A 100 W servo hangs inside a robot's forearm and drives the wrist through a belt on the outside. I need the piece that holds the motor to the forearm's outer face and lets the belt be tensioned by 1 mm either way.

The datum is the motor's nominal axis, in that outer face. The belt runs along x. A window there is 50 mm along x and 46 mm across, and the 40 mm square motor goes in through it. Its mounting face lies level with the outer face. It has a 30 mm pilot, 3 mm high, and four M3 screws on a 46 mm circle, driven from the motor's side. The forearm has four M3 threads at x ±14, 28 mm to either side of the belt line.

The pulley begins 4.4 mm outside the face. A cover leaves 70 mm across the belt. Belt pull stays under 50 N, in a dry, closed space. Annual quantity is 400.

There are only 4.4 mm between the forearm and the pulley, so the mount is a flat plate, 4 mm thick. Steel suits that: the motor's M3 screws get seven turns of thread in it. It is laser cut from S235, tapped in a jig and zinc plated.

The plate measures 46 by 68 mm. Across the belt it spans the 46 mm window and rests on 11 mm of forearm at each end. The four fixing screws go there, in slots 4 mm wide whose end centres are 2 mm apart along the belt. The motor slides on the face to tension the belt, then the screws clamp it. Their washers must be large enough to bridge the slots.

The centre hole is 30.4 mm, loose on the pilot. Exact centring isn't needed, as the belt's tension sets the motor's place.

CAD program (build123d, mm):

```python
"""J5 motor plate."""

import math
from typing import NamedTuple
from build123d import *

PITCH = {2.5: 0.45, 3: 0.5, 4: 0.7, 5: 0.8, 6: 1, 8: 1.25, 10: 1.5, 12: 1, 20: 1.5}  # M12 and M20 are fine threads
DOWEL_SLOT = 0.5


class Motor(NamedTuple):
    """AC servo with brake and encoder; the flange's face is z = 0, the shaft points to +z."""
    frame: float
    corner_d: float
    flange: float
    pilot: float
    pcd: float
    screw: float
    shaft: float
    shaft_length: float
    key: float
    end_screw: float
    stator_length: float
    brake_d: float
    brake_length: float
    encoder_d: float
    encoder_length: float
    plug: float


MOTOR_100 = Motor(40, 51.5, 4.5, 30, 46, 3, 8, 12, 3, 3, 44, 39, 24, 26, 22, 11)
J5_PLATE = (46, 68, 4)
J5_PLATE_SCREWS = (14, 28)
Z = Vector(0, 0, 1)


class Holes(NamedTuple):
    """at: points where the screw's head bears, or the mouths; out: the way the tool comes from; depth: of the full size."""
    at: list
    out: Vector
    d: float
    depth: float
    kind: str = "drill"  # drill, tap or ream
    counterbore: tuple = ()  # diameter, height above the points
    countersink: float = 0


class Bore(NamedTuple):
    """steps: diameter, depth from the mouth, lead-in chamfer."""
    at: Vector
    out: Vector
    steps: list


class Notches(NamedTuple):
    """Open slots round screw heads: at, the middle of each floor; ways, where each runs out."""
    at: list
    ways: list
    out: Vector
    width: float
    height: float
    length: float


class Slot(NamedTuple):
    """A dowel's slot: at, the middle of its mouth; way, along its length."""
    at: Vector
    way: Vector
    out: Vector
    width: float
    depth: float


def circle(plane, z, pcd, count, start=None):
    start = 180 / count if start is None else start
    return [plane.from_local_coords(Vector(pcd / 2, 0, z).rotate(Axis.Z, start + k * 360 / count)) for k in range(count)]


def motor_circle(plane, z, motor):
    return circle(plane, z, motor.pcd, 4)


def corners(width, height, u=0, v=0):
    return [(u + a * width / 2, v + b * height / 2) for a, b in ((1, 1), (-1, 1), (-1, -1), (1, -1))]


def oblong(u, v, width, height, r):
    """The circles of a rectangle with round corners."""
    return [(*p, r) for p in corners(width - 2 * r, height - 2 * r, u, v)]


def tapped(at, out, screw, depth):
    return Holes(at, out, screw, depth, "tap")


J5_PLATE_HOLES = corners(2 * J5_PLATE_SCREWS[0], 2 * J5_PLATE_SCREWS[1])


def spun(profile):
    """A solid of revolution about z through points (r, z)."""
    points = [p for p, q in zip(profile, profile[1:] + profile[:1]) if math.dist(p, q) > 1e-6]
    return Solid.revolve(Face(Wire.make_polygon([(r, 0, z) for r, z in points])), 360, Axis.Z)


def outline(circles, inset=0.0):
    """Circles (u, v, r) joined by their tangents, anticlockwise; a negative radius is a hollow."""
    rounds, lines = [(Vector(u, v), r - inset) for u, v, r in circles], []
    for (a, ra), (b, rb) in zip(rounds, rounds[1:] + rounds[:1]):
        normal = (b - a).normalized().rotate(Axis.Z, -math.degrees(math.acos((ra - rb) / (b - a).length)))
        lines.append((a + normal * ra, b + normal * rb))
    return Wire([edge for (a, b), (c, _) in zip(lines, lines[1:] + lines[:1]) for edge in (Edge.make_line(a, b), Edge.make_tangent_arc(b, b - a, c))])


def prism(circles, axis, start, end, inset=0.0, taper=0.0):
    """An outline drawn along an axis, "x" (y, z), "y" (x, z) or "z" (x, y); taper narrows it toward the end."""
    plane, way = {"x": (Plane.YZ, 1), "y": (Plane.XZ, -1), "z": (Plane.XY, 1)}[axis]
    first = plane.offset(way * start) * outline(circles, inset)
    if taper:
        return Solid.make_loft([first, plane.offset(way * end) * outline(circles, inset + taper * abs(end - start))], True)
    return Solid.extrude(Face(first), plane.z_dir * way * (end - start))


def drilling(holes):
    """Diameter and depth of the drill that a hole takes."""
    if holes.kind == "tap":
        return round(holes.d - PITCH[holes.d] + 0.01, 2 if holes.d == 2.5 else 1) - 0.01 * (holes.d == 2.5), holes.depth + 2 * PITCH[holes.d]
    return (holes.d - 0.2, holes.depth + 1) if holes.kind == "ream" else (holes.d, holes.depth)


def slot_floor(slot):
    return Plane(slot.at - slot.out * slot.depth, slot.way, slot.out) * outline([(side * DOWEL_SLOT / 2, 0, slot.width / 2) for side in (1, -1)])


def cutters(features):
    """The solids that holes, bores, notches and slots take out."""
    out = []
    for f in features:
        if isinstance(f, Bore):
            profile, top = [(0, 0)], 0
            for d, depth, lead in f.steps:
                profile += [(d / 2 + lead, -top), (d / 2, -top - lead), (d / 2, -depth)]
                top = depth
            out.append(Plane(f.at, z_dir=f.out) * spun(profile + [(0, -top)]))
        elif isinstance(f, Notches):
            shape = Solid.extrude(Face(outline([(0, 0, f.width / 2), (f.length, 0, f.width / 2)])), Z * f.height)
            out += [Plane(at, way, f.out) * shape for at, way in zip(f.at, f.ways)]
        elif isinstance(f, Slot):
            out.append(Solid.extrude(Face(slot_floor(f)), f.out * f.depth))
        else:
            (drill, deep), (wide, high), r = drilling(f), f.counterbore or (f.countersink or f.d, 0), f.d / 2
            sink = f.countersink / 2 - r if f.countersink else 0
            point = drill / 2 * math.tan(math.radians(20))
            shape = spun([(0, high), (wide / 2, high), (wide / 2, 0), (r, -sink), (r, -f.depth), (drill / 2, -f.depth), (drill / 2, -deep), (0, -deep - point)])
            out += [Plane(at, z_dir=f.out) * shape for at in f.at]
    return out


def make_plate(circles, thickness, features, inset=0.0):
    with BuildPart() as plate:
        add(prism(circles, "z", 0, thickness, inset))
        add(cutters(features), mode=Mode.SUBTRACT)
    return plate.part


SLOT, J5_SLOT_W = 2, 4  # travel for the J5 belt's tension
WRIST_MOTOR_HOLE = MOTOR_100.pilot + 0.4
J5_PLATE_OUTLINE, J5_PLATE_TAPS = oblong(0, 0, *J5_PLATE[:2], 6), tapped(motor_circle(Plane.XY, J5_PLATE[2], MOTOR_100), Z, 3, J5_PLATE[2] + 1)

with BuildPart() as plate:
    add(make_plate(J5_PLATE_OUTLINE, J5_PLATE[2], [J5_PLATE_TAPS]))
    with BuildSketch():
        Circle(WRIST_MOTOR_HOLE / 2)
        with Locations(*J5_PLATE_HOLES):
            SlotCenterToCenter(SLOT, J5_SLOT_W)
    extrude(amount=J5_PLATE[2], mode=Mode.SUBTRACT)

result = plate.part
```
